A pull-out bin runs on two drawer slides, and this part ties them into one track and holds them to an 18 mm chipboard cabinet floor. Measured from the cabinet floor and the unit's centre plane, the slides' flat backs stand 121.5 mm to each side and their axes 25.5 mm up. On that axis each slide has two 3.2 mm holes for each tie, 20 mm apart along the travel. The slides arrive greased, with rubber and plastic inside, so they must not be heated. The moving frame passes 13 mm above the floor, and the cabinet is 264 mm wide inside. With the bin fully open, the rear tie is lifted by 206 N at each end. The cupboard is damp. Two are used per bin, 120,000 a year.

The load tries to peel each end off the floor, so the fixings belong close to the slides. I use a 35 mm wide strip with both ends turned up 45 mm, 248 mm over the outside.

Two 4.5 mm holes at each end take 4 mm wood screws, 106 mm from the centre plane. The lever from there to the middle of the upright end is 16.75 mm. 206 N x 16.75 mm on the 26 mm of width left by the holes, 2.5 mm thick, gives about 127 MPa. That is under half the 270 MPa minimum tensile strength of DX51D, but the grade has no guaranteed yield, so a load test follows.

Rivets avoid heat. Their holes are countersunk on the outside to 4.8 mm, so the flared tails finish flush.

At 120,000 a year a progressive die pays. Galvanised strip suits the damp, and the inside bend radius equals the thickness.

CAD program (OpenSCAD, mm):

```openscad
// Strap.

$fn = 96;

WIDTH = 248;
STRAP_W = 35;
STRAP_T = 2.5;
STRAP_H = 45;
STRAP_R = 2.5;
STRAP_CORNER = 1.5;
RIVET_HOLE_D = 3.2;
RIVET_PITCH = 20;
FLARE_D = 4.8;
// two 4 mm screws into the cabinet floor at each end
FLOOR_HOLE_D = 4.5;
FLOOR_HOLE_SPAN = 212;
FLOOR_HOLE_PITCH = 18;
SLIDE_X = WIDTH / 2 - STRAP_T;
SLIDE_Z = 25.5;
EPS = 0.01;

// Rectangle standing on y = 0, with its two lower corners rounded.
module round_bottomed(w, h, r) {
    hull() {
        translate([-w / 2, 2 * r])
            square([w, h - 2 * r]);
        for (side = [1, -1])
            translate([side * (w / 2 - r), r])
                circle(r = r);
    }
}

module inside() {
    translate([0, 0, STRAP_T])
        rotate([90, 0, 0])
            linear_extrude(height = STRAP_W + 4 * EPS, center = true)
                round_bottomed(2 * SLIDE_X, STRAP_H, STRAP_R);
}

module outside() {
    intersection() {
        rotate([90, 0, 0])
            linear_extrude(height = STRAP_W + 2 * EPS, center = true)
                round_bottomed(WIDTH, STRAP_H + EPS, STRAP_R + STRAP_T);
        // The strap seen from its end, with the upper corners rounded.
        rotate([90, 0, 90])
            linear_extrude(height = WIDTH + 2 * EPS, center = true)
                translate([0, STRAP_H])
                    rotate(180)
                        round_bottomed(STRAP_W, STRAP_H + EPS, STRAP_CORNER);
    }
}

// Countersunk at 90 degrees, going up from z = 0.
module rivet_hole() {
    translate([0, 0, -EPS]) {
        cylinder(h = 2 * STRAP_T + EPS, r = RIVET_HOLE_D / 2);
        cylinder(
            h = (FLARE_D - RIVET_HOLE_D) / 2 + EPS,
            r1 = FLARE_D / 2 + EPS,
            r2 = RIVET_HOLE_D / 2
        );
    }
}

difference() {
    outside();
    inside();

    for (x = [-1, 1] * FLOOR_HOLE_SPAN / 2, y = [-1, 1] * FLOOR_HOLE_PITCH / 2)
        translate([x, y, -EPS])
            cylinder(h = STRAP_T + 2 * EPS, d = FLOOR_HOLE_D);

    for (side = [1, -1], y = [-1, 1] * RIVET_PITCH / 2)
        translate([side * WIDTH / 2, y, SLIDE_Z])
            rotate([0, -90 * side, 0])
                rivet_hole();
}
```
